- Lies between a treadmill's wooden deck and one steel side rail, and softens the footfall.
- Rail top: 40 mm wide with rounded edges, flat over 28 mm.
- Along the rail the deck also rests on two rigid steel pads, 8 mm thick. Datum: the rear edge of the front pad; the rear pad begins at 855 mm.
- M6 screws hold the deck to the rail on its middle line, at 30, 90, 165, 325, 485, 645 and 805 mm.
- Load: 1,200 N per step, shared by both rails, for years of walking.
- Wax and dust may reach it.
- Number needed: 6 a year.

The deck has to lie level on the pads and on this strip, so the thickness is the pads' 8 mm. Rubber sheet of that thickness is cut by laser, outline and holes in one go, with no tool to pay for.

The strip is 30 mm wide, just over the flat of the rail. It is 835 mm long and starts 10 mm behind the front pad; the same gap remains at the rear one, so the rubber can spread under load.

Seven 8 mm holes pass the M6 screws with 1 mm all round and leave 11 mm of rubber on either side. The screws also keep the strip in place.

Spread over both strips, a step presses with 1,200 N / (2 x 835 x 28 mm²) = 0.03 MPa. Under the foot it is higher, but still small for rubber.

The model, in CadQuery:

```python
"""Cushion.

Its origin lies on the rail's top, on the middle line, 315 mm behind the rear edge of the front pad; y points to the rear.
"""

import cadquery as cq

CUSHION, CUSHION_Y = (30, 8), (-305, 530)
DECK_SCREW_Y = (-150, 10, 170, 330, 490)
COVER_Y, COVER_SCREW = -255, 30
SIDES = (1, -1)


def make_cushion():
    w, t = CUSHION
    front, rear = CUSHION_Y
    holes = [(0, y) for y in DECK_SCREW_Y] + [(0, COVER_Y + s * COVER_SCREW) for s in SIDES]
    return (
        cq.Workplane("XY", origin=(0, front, 0))
        .box(w, rear - front, t, centered=(True, False, False))
        .faces(">Z")
        .workplane(origin=(0, 0, 0))
        .pushPoints(holes)
        .hole(8)
    )


result = make_cushion()
```
